- Inner half of a class II housing on a lamp's arm, for a 300 g choke (4 W of heat, 230 V) and terminals.
- Datum: middle of the face on the 12 mm wide steel bar, x along it, heights away from it.
- Bar screws: 3.5 mm tapping, at x = ±60, entering 8.7 mm; they must stay apart from live parts.
- Choke: 41 mm wide, foot holes at x = -25.5 and 49.5, 2.9 mm screws, air all round its core.
- Terminal strip: 16.5 mm long along x, one 2.2 mm screw through its middle at x = -46; it must not turn.
- Outer half: meets this one at height 12, outline 174 x 61 mm, corners 11 mm. Its four 6 mm bosses end at height 26, at (±74, ±19), for 2.9 x 9.5 mm screws from the bar's side. Lengths may differ by 0.5 mm.
- Cord bushings sit in the end walls at height 12: holes 11.1 mm with 10 mm flats at the -x end, and 10 mm with 9 mm flats at the +x end.
- 20,000 a year.

Heat and mains together call for flame-retardant polycarbonate, moulded with 2 mm walls and draft.

The bar's screws enter blind bosses with 1.5 mm of plastic over their ends, so the bar stays insulated. The choke stands on two bosses 7.2 mm high, which leaves 5.2 mm of air under it. Fifty slots, 2 mm wide, lie in two rows beside the bar and open along the mould's pull.

Four hollow towers reach up to the other half's bosses. The screws go in from the bar's side and their heads sink out of sight. The towers end in slots 6.8 x 6.3 mm, so each 6 mm boss has 0.4 mm lengthwise either way when the halves shrink unequally. The screw's 5.5 mm head has only 0.35 mm in its 6.2 mm well, which sets the limit; a difference of 0.5 mm takes 0.25 mm at each end.

A short rib beside the terminal strip's boss keeps the strip from turning. Where the cords enter, the end walls are set in by 13 mm, so the bushings sit within the outline.

The model, in CadQuery:

```python
"""Box front."""

import math
import cadquery as cq

CORD = (5.4, 3.4)
WALL, DRAFT = 2, 1.5
BOSS_D = 6
PILOT = 2.4
CLEAR = 3.2
WELL = 6.2
BOX_L = 174
BOX_W = 61
SEAM = 12
BOX_CORNER, FRONT_EDGE = 11, 4
NOTCH_W = 16
NOTCH_L = 13
BUSHINGS = {-1: ((6, 6), 11.1, 10, 6, 9), 1: (CORD, 10, 9, 5.6, 8.4)}  # by end: cord, hole, flats, head and tail
BOX_SCREWS = [(x, y) for x in (-74, 74) for y in (-19, 19)]
BOX_SLOTS = (BOSS_D + 0.8, BOSS_D + 0.3), (CLEAR + 0.5, CLEAR)  # for the back's bosses and their screws, as the shells shrink unequally
BOX_MOUNTS = (-60, 60)
TOWER = 26
VENTS, VENT_X, VENT_PITCH, VENT_W = 25, -5, 4.6, 2
CHOKE_HOLES = 75
CHOKE_X = 12
CHOKE_Z = 7.2
CHOKE_SCREWS = [(CHOKE_X + x, 0) for x in (-CHOKE_HOLES / 2, CHOKE_HOLES / 2)]
STRIP_X = -46
STRIP_Z = 9


def pegs(points, d, z0, z1, draft=0.5):
    """Bosses or core pins that are d across at z0 and widen toward z1."""
    cone = (
        cq.Workplane("XZ")
        .polyline([(0, z0), (d / 2, z0), (d / 2 + abs(z1 - z0) * math.tan(math.radians(draft)), z1), (0, z1)])
        .close()
        .revolve(360, (0, 0), (0, 1))
        .val()
    )
    return cq.Workplane("XY").pushPoints(points).eachpoint(lambda loc: cone.moved(loc))


def drafted(length, width, radius, z, angle):
    """A rounded rectangle at the seam, narrowing toward z below it."""
    outline = cq.Sketch().rect(length, width).vertices().fillet(radius)
    seam = cq.Plane(origin=(0, 0, SEAM), xDir=(1, 0, 0), normal=(0, 0, -1))
    return cq.Workplane(seam).placeSketch(outline).extrude(SEAM - z, taper=angle)


def box_body(inset, z):
    """The front half of the box from the seam to z, or with an inset the room inside it."""
    body = drafted(BOX_L - 2 * inset, BOX_W - 2 * inset, BOX_CORNER - inset, z, DRAFT)
    body = body.faces("<Z").edges().fillet(FRONT_EDGE - inset)
    notch = drafted(2 * (NOTCH_L + inset), NOTCH_W + 2 * inset, 1.5 + inset, z, -DRAFT)
    for x in (-BOX_L / 2, BOX_L / 2):
        body = body.cut(notch.translate((x, 0, 0)))
    return body


def bushing_seat(end):
    _, hole, flats, *_ = BUSHINGS[end]
    plane = cq.Workplane("YZ", origin=(0, 0, SEAM))
    return (
        plane.circle(hole / 2).extrude(end * BOX_L / 2)
        .intersect(plane.rect(BOX_W, flats).extrude(end * BOX_L / 2))
    )


shell = box_body(0, 0).cut(box_body(WALL, WALL))
for end in BUSHINGS:
    shell = shell.cut(bushing_seat(end))

shell = shell.cut(
    cq.Workplane("XY", origin=(VENT_X, 0, 0))
    .rarray(VENT_PITCH, 25, VENTS, 2)
    .rect(VENT_W, 11)
    .extrude(WALL)
)

shell = shell.union(pegs(BOX_SCREWS, WELL + 3.2, TOWER + 1, WALL))
shell = shell.cut(pegs(BOX_SCREWS, WELL, TOWER - WALL, 0))
for slot, depth in zip(BOX_SLOTS, (1, 1 + WALL)):
    shell = shell.cut(
        cq.Workplane("XY", origin=(0, 0, TOWER + 1))
        .pushPoints(BOX_SCREWS)
        .slot2D(*slot)
        .extrude(-depth)
    )

# blind bosses for the bar's screws, and a boss for the terminal strip
mounts = [(x, 0) for x in BOX_MOUNTS]
shell = shell.union(pegs(mounts, 7.3, 10.8, WALL))
shell = shell.cut(pegs(mounts, 2.7, 9.3, 0))
shell = shell.union(pegs([(STRIP_X, 0)], 5.5, STRIP_Z, WALL))
shell = shell.cut(pegs([(STRIP_X, 0)], 1.7, WALL - 0.3, STRIP_Z))

# the choke stands on the ends of its foot, with air all round its core
shell = shell.union(pegs(CHOKE_SCREWS, BOSS_D + 1, CHOKE_Z, WALL))
shell = shell.cut(pegs(CHOKE_SCREWS, PILOT - 0.1, 1.2, CHOKE_Z))

# keeps the terminal strip from turning
rib = (
    cq.Workplane("XY", origin=(STRIP_X + 9.1, 0, WALL))
    .rect(1.4, 11)
    .extrude(STRIP_Z + 1.5 - WALL, taper=0.6)
)

result = shell.union(rib)
```
